When the power fails, a valve actuator is worked with a 6 mm hex key through a port in its gear cover. This shaft passes the key's torque to the gearing and also carries a pair of motor gears that run free on it. Distances are from the gear case's floor, outward positive.
- Inner bush: bore 8, from −6 to 2; its hole ends at −9.
- Free gears: bushed to 8 mm, from 2.3 to 18.3, at 970 rpm; side load 0.4 kN in a stall.
- Driven gear: from 19.3 to 27.3, bore 12 with two flats 10 apart, fixed for good. It is always in mesh, so the shaft turns at 200 rpm whenever the motor runs.
- Outer bush: bore 12, from 27.6 to 37.6. Grease must stay in and water out here while the port is open.
- Port plug: inner end at 40.5.
- Key torque: 6 Nm.
- −28 to 60 °C; 2,000 a year.

Key torque enters at the outer end and leaves at the driven gear, so only that part needs to be thick. The shaft is turned from quenched and tempered 42CrMo4: 12 mm outside, 7.95 mm where the free gears run. There 0.4 kN in the middle of a 35 mm span gives 3.5 Nm, or about 70 MPa.

The driven gear is pressed onto 12.04 mm from the thin end. Two milled flats turn it, and they stop at 27.3 mm, so their ends form the shoulder it is pressed against.

The broached hexagon is 6.1 mm across and 7 deep. Its 6 mm pilot hole runs 2 mm further to take the broach's chips.

An O-ring seals inside the outer bush. The groove's 9.6 mm root leaves 1.2 mm for a 1.5 mm cord, a squeeze of 20%. The groove starts where the hexagon ends, so 1.8 mm of wall remains under it. At this weakest section 6 Nm gives 41 MPa. The shaft ends at 40 mm, clear of the plug.

Nothing uncouples this shaft from the motor: if the power returns while the key is in, the key swings round at 200 rpm and can injure a hand. The gear cover's designer is therefore asked for a warning plate, 50 by 30 mm, on the flat beside the port: "Switch off and lock the supply before pulling the plug". It isn't put on the plug, which comes away. The shaft stays coupled, so a hand on the key is safe only while the supply is locked off.

CAD program (build123d, mm):

```python
"""Hand shaft. Z runs outward along its axis; the gear case's floor is at z = 52."""

from collections import namedtuple
from build123d import *

UP = (Align.CENTER, Align.CENTER, Align.MIN)
DOWN = (Align.CENTER, Align.CENTER, Align.MAX)
CUT = Mode.SUBTRACT


def land(d, z0, z1, start=0, end=0):
    """A length of one diameter in a turned outline, with chamfers (negative in a bore)."""
    return [(d - 2 * start, z0)] * bool(start) + [(d, z0 + abs(start)), (d, z1 - abs(end))] + [(d - 2 * end, z1)] * bool(end)


PRESS = 0.04
RUN = 0.05
PLAY = 0.3  # end play of shafts
GEAR_WALL = 46
GEAR_FLOOR = 52
Bush = namedtuple("Bush", "bore d length flange_d flange_t")
GEAR_BUSH, HAND_BUSH = Bush(8, 12, 8, 16, 2), Bush(12, 16, 10, 20, 2)
SEAT_D = 12
SEAT_FLATS = (5, -5)
PLANE_A = GEAR_FLOOR + GEAR_BUSH.flange_t + PLAY
WHEEL_W = 8
PINION_W = 9
PLANE_B = PLANE_A + WHEEL_W
GEAR_END = PLANE_B + WHEEL_W + PINION_W
HAND_END, HAND_SEAL, KEY_AF, KEY_DEPTH = 92, 84, 6, 7
HAND_SEAT = PLANE_B + WHEEL_W + 0.1
HAND_SHAFT = (land(GEAR_BUSH.bore - RUN, GEAR_WALL, HAND_SEAT, 0.5) + land(SEAT_D + PRESS, HAND_SEAT, GEAR_END, 0.4)
              + land(HAND_BUSH.bore - RUN, GEAR_END, HAND_END, 0, 0.5))
HAND_GROOVE = (9.6, HAND_SEAL, 2)


def level(z):
    return Plane.XY.offset(z)


def turned(outside, inside=()):
    """A round solid from its outside and its bore, each as (diameter, z) from the bottom up."""
    inside = inside or [(0, outside[0][1]), (0, outside[-1][1])]
    with BuildPart() as part:
        with BuildSketch(Plane.XZ):
            Polygon(*[(d / 2, z) for d, z in [*outside, *reversed(inside)]], align=None)
        revolve(axis=Axis.Z)
    return part.part


def ring(d, bore, height):
    return turned(land(d, 0, height), land(bore, 0, height))


def groove(root, z, width):
    add(Pos(Z=z - width / 2) * ring(root + 8, root, width), mode=CUT)


def drill(face, places, d, depth):
    with Locations(face), Locations(*places):
        Cylinder(d / 2, depth, align=DOWN, mode=CUT)


def mill_flats(z0, z1, *flats):
    with Locations(*[(x + (3 if x > 0 else -3), 0, z0) for x in flats]):
        Box(6, 14, z1 - z0, align=UP, mode=CUT)


with BuildPart() as part:
    add(turned(HAND_SHAFT))
    mill_flats(HAND_SEAT, GEAR_END, *SEAT_FLATS)
    groove(*HAND_GROOVE)
    drill(level(HAND_END), [(0, 0)], KEY_AF, KEY_DEPTH + 2)
    with BuildSketch(level(HAND_END)):  # takes an ISO 2936 key of 6
        RegularPolygon(KEY_AF / 2 + RUN, 6, major_radius=False)
    extrude(amount=-KEY_DEPTH, mode=CUT)

result = part.part
```
